This body is the air cylinder and mounting block of a magnetic gripper, 800 a year, for oily press shops at up to 10 bar. Measured from its underside, a housing 30 mm square joins at 0 with four M2.5 screws at ±11.8 mm and two 2 mm dowels at ±12.5 mm; a 23.2 x 17.6 x 2 mm keeper plate is let in there by 0.5 mm; the magnet carrier's 8 mm boss rises to 7 mm; a 6 mm rod runs through a 6 x 9 x 2.5 seal and a 6 x 10 x 4 bush; an 18 mm piston, 10 mm high with the sensor's 16 mm target ring as its top 2 mm, lands at 15.5 mm and rises 8 mm; a cap with a 3.5 mm spigot seats at 37.5 mm on the same screw pattern. Three sides need two M4 threads and two 3 mm dowel holes on a centred 15.5 x 27 mm rectangle, and the fourth takes two G1/8 fittings (6 mm studs, 14 mm faces), M2.5 restrictors and a sensor slot 5.2/6.5 mm wide.

Everything here hangs on one stepped bore, so I mill the body from 40 x 35 mm 6061-T6 bar and anodise the bore with it as a running surface.

- The 18 mm bore leaves 1 mm of wall behind the M4 holes; at 10 bar the hoop stress there is about 1 x 9 / 1 = 9 MPa.
- The seal's gland lies under the bush seat, so both go in from above and the bush keeps the seal in. Lead-ins of 30 degrees let the seals pass.
- A 16 mm recess in the floor lets air under the landed piston.
- The two 14 mm sealing flats exactly fill the height at a pitch of 23.5 mm. A boss 5 mm proud gives port holes 9.4 mm deep with 1.6 mm of wall to the bore.
- The upper port feeds the bore directly. The lower one feeds a 3 mm riser, drilled from the open top.
- The sensor slot is open at the top, which lets the sensor's lead out.

The model, in build123d:

```python
"""Body."""

import math
from build123d import *

WIDTH = 30
HALF = WIDTH / 2
BODY_H = 37.5
CORNER = 1
BOSS = 5  # the port boss stands this far proud
LAND = 2  # and the land behind the sensor slot this far
SLOPE = 20  # of their flanks
BLEND = 0.5  # of the body's upright edges
M2_5 = (2.5, 0.45, 2.05)
M4 = (4, 0.7, 3.3)
G1_8 = (9.73, 0.907, 8.8)  # ISO 228
POINT = 118  # of a twist drill
MOUTH = 0.25  # chamfer at the mouth of a hole
SMALL_MOUTH = 0.1
EDGE = 0.3  # broken edges and lead-ins
SIDE_X = 7.75
SIDE_Z = 13.5
SIDE_THREADS = [(-SIDE_X, SIDE_Z), (SIDE_X, -SIDE_Z)]
SIDE_DOWELS = [(SIDE_X, SIDE_Z), (-SIDE_X, -SIDE_Z)]
SIDE_NORMALS = [(0, -1, 0), (1, 0, 0), (0, 1, 0)]
MOUNT_DOWEL = 3
SIDE_THREAD_DEPTH = 6  # 1.5 d
SIDE_DRILL_DEPTH = 7.1  # leaves 1 of wall to the bore
SIDE_DOWEL_DEPTH = 4  # stays clear of the next side's thread
PORT_Y = -5
PORT_PITCH = 23.5
PORT_Z = [(BODY_H - PORT_PITCH) / 2, (BODY_H + PORT_PITCH) / 2]  # off, on
PORT_THREAD_DEPTH = 8  # the stud and 2 more
PORT_DEPTH = 9.4  # leaves 1.6 of wall to the bore
RESTRICTOR_Y = -4.6
RESTRICTORS = [(PORT_Z[0], RESTRICTOR_Y), (PORT_Z[1] + 2, RESTRICTOR_Y)]  # the upper one opens beside the raised target ring
FEED_DEPTH = 5.3  # tapped through, into the bore or the riser
RISER = 3  # from the lower restrictor up into the bore
RISER_AT = (-5.6, RESTRICTOR_Y)
RISER_END = PORT_Z[0] - 1.5
SLOT_Y = 5
SLOT_MOUTH = 5.2
SLOT_W = 6.5
SLOT_H = 3  # of the undercut
SLOT_DEPTH = 4.5
SLOT_FLOOR = -HALF - LAND + SLOT_DEPTH
SLOT_END = 5  # centre of its round lower end
SCREW_AT = 11.8
SCREWS = [(i * SCREW_AT, j * SCREW_AT) for i, j in ((-1, -1), (1, -1), (1, 1), (-1, 1))]
SCREW_THREAD_DEPTH = 5
SCREW_DRILL_DEPTH = 6
DOWEL_DEPTH = 4
DOWEL_Y = 12.5
DOWELS = [(0, -DOWEL_Y), (0, DOWEL_Y)]
DOWEL_HOLE = 2.02  # a slip fit, blind at both ends
POCKET = (23.8, 18.2)
POCKET_R = 3.1
KEEPER_DEPTH = 0.6
BOSS_ROOM = 8.6  # for the carrier's boss, in the body
BORE = 18
BORE_LEAD = 0.8
BUSH_LEAD = 0.5
LEAD = 30  # angle of the lead-ins that seals pass
BOSS_ROOM_Z = 7.3
ROD_HOLE = 6.2
GLAND = (9, 2.9)
GLAND_Z = 8.1
BUSH = (6, 10, 4)  # ISO 2795, in an H7 seat
BUSH_Z = GLAND_Z + GLAND[1]
AIR_ROOM = (16, 0.5)  # the piston lands on the rim round it
AIR_ROOM_Z = BUSH_Z + BUSH[2]
BORE_FLOOR = AIR_ROOM_Z + AIR_ROOM[1]
DOWN = (Align.CENTER, Align.CENTER, Align.MAX)


def point(d):
    """Length of a twist drill's point."""
    return d / 2 / math.tan(math.radians(POINT / 2))


def hole(d, depth, thread=None, flat=False, mouth=MOUTH):
    """A blind hole down from z = 0; thread is (major diameter, depth)."""
    r = (thread[0] if thread else d) / 2
    top = [(r + mouth, 0), (r, -mouth)] if mouth else [(r, 0)]
    step = [(r, -thread[1]), (d / 2, -thread[1])] if thread else []
    with BuildPart(mode=Mode.PRIVATE) as cutter:
        with BuildSketch(Plane.XZ):
            Polygon((0, 0), (0, -depth - (0 if flat else point(d))), (d / 2, -depth), *step[::-1], *top[::-1], align=None)
        revolve(axis=Axis.Z)
    return cutter.part


def tapped(size, thread_depth, drill_depth, **how):
    return hole(size[2], drill_depth, (size[0], thread_depth), **how)


def square(corner):
    """The tool's section with chamfered corners, clockwise from the front left."""
    a, b = HALF, HALF - corner
    return [(-b, -a), (-a, -b), (-a, b), (-b, a), (b, a), (a, b), (a, -b), (b, -a)]


def body_outline():
    """The square with port boss and sensor land on its left side, as (x, y, radius) corners."""
    front, left_front, left_rear, *rest = [(*corner, BLEND) for corner in square(CORNER)]
    rise, step = math.tan(math.radians(SLOPE)), SLOT_Y - SLOT_MOUTH / 2
    left = [(-HALF - BOSS, left_front[1] + BOSS * rise, BLEND), (-HALF - BOSS, step, 0), (-HALF - LAND, step, 0), (-HALF - LAND, left_rear[1] - LAND * rise, BLEND)]
    return [front, (*left_front[:2], 0), *left, (*left_rear[:2], 0), *rest]  # the flanks start in a crease


def rounded(corners):
    with BuildSketch(mode=Mode.PRIVATE) as outline:
        Polygon(*[c[:2] for c in corners], align=None)
        for x, y, r in corners:
            if r:
                fillet(outline.vertices().sort_by_distance((x, y, 0))[0], r)
    return outline.sketch


def side_plane(normal):
    return Plane(Vector(normal) * HALF + Vector(0, 0, BODY_H / 2), x_dir=(-normal[1], normal[0], 0), z_dir=normal)


port_face = Plane((-HALF - BOSS, 0, 0), x_dir=(0, 0, 1), z_dir=(-1, 0, 0))
slot_floor = port_face.offset(-HALF - BOSS - SLOT_FLOOR)
top, underside = Plane.XY.offset(BODY_H), Plane.XY.rotated((180, 0, 0))
screw_hole = tapped(M2_5, SCREW_THREAD_DEPTH, SCREW_DRILL_DEPTH, mouth=SMALL_MOUTH)
side_thread = tapped(M4, SIDE_THREAD_DEPTH, SIDE_DRILL_DEPTH, mouth=SMALL_MOUTH)
side_dowel = hole(MOUNT_DOWEL, SIDE_DOWEL_DEPTH)
port = tapped(G1_8, PORT_THREAD_DEPTH, PORT_DEPTH, flat=True)
riser, dowel_hole = hole(RISER, BODY_H - RISER_END, mouth=0), hole(DOWEL_HOLE, DOWEL_DEPTH)
outline, slope = rounded(body_outline()[::-1]), math.tan(math.radians(LEAD))
with BuildPart() as body:
    with BuildSketch():
        add(outline)
    extrude(amount=BODY_H)
    # From below: room for the carrier's boss, rod hole, gland of the rod seal, seat of the bush, air room, cylinder bore
    with BuildSketch(Plane.XZ):
        Polygon((0, 0), (BOSS_ROOM / 2, 0), (BOSS_ROOM / 2, BOSS_ROOM_Z), (ROD_HOLE / 2, BOSS_ROOM_Z), (ROD_HOLE / 2, GLAND_Z),
                (GLAND[0] / 2, GLAND_Z), (GLAND[0] / 2, BUSH_Z), (BUSH[1] / 2, BUSH_Z), (BUSH[1] / 2, AIR_ROOM_Z - BUSH_LEAD),
                (BUSH[1] / 2 + BUSH_LEAD * slope, AIR_ROOM_Z), (AIR_ROOM[0] / 2, AIR_ROOM_Z), (AIR_ROOM[0] / 2, BORE_FLOOR),
                (BORE / 2, BORE_FLOOR), (BORE / 2, BODY_H - BORE_LEAD), (BORE / 2 + BORE_LEAD * slope, BODY_H), (0, BODY_H), align=None)
    revolve(axis=Axis.Z, mode=Mode.SUBTRACT)
    # Recess for the keeper
    with BuildSketch():
        RectangleRounded(*POCKET, POCKET_R)
    extrude(amount=KEEPER_DEPTH, mode=Mode.SUBTRACT)
    chamfer(body.faces().sort_by(Axis.Z)[0].inner_wires()[0].edges(), EDGE)
    # Sensor slot, open at the top
    for width, depth in ((SLOT_MOUTH, WIDTH), (SLOT_W, SLOT_H)):
        with BuildSketch(slot_floor):
            with Locations((SLOT_END + BODY_H / 2, SLOT_Y)):
                SlotCenterToCenter(BODY_H, width)
        extrude(amount=depth, mode=Mode.SUBTRACT)
    # Ports, and the ways from their floors into the bore
    with Locations(port_face), Locations(*[(z, PORT_Y) for z in PORT_Z]):
        add(port, mode=Mode.SUBTRACT)
    with Locations(port_face.offset(-PORT_DEPTH)), Locations(*RESTRICTORS):
        Cylinder(M2_5[0] / 2, FEED_DEPTH, align=DOWN, mode=Mode.SUBTRACT)
    with Locations(top), Locations(RISER_AT):
        add(riser, mode=Mode.SUBTRACT)
    # Mounting patterns
    with Locations(*[side_plane(normal) for normal in SIDE_NORMALS]):
        with Locations(*SIDE_THREADS):
            add(side_thread, mode=Mode.SUBTRACT)
        with Locations(*SIDE_DOWELS):
            add(side_dowel, mode=Mode.SUBTRACT)
    # Corner screws from both ends, dowels below
    with Locations(top, underside), Locations(*SCREWS):
        add(screw_hole, mode=Mode.SUBTRACT)
    with Locations(underside), Locations(*DOWELS):
        add(dowel_hole, mode=Mode.SUBTRACT)

result = body.part
```
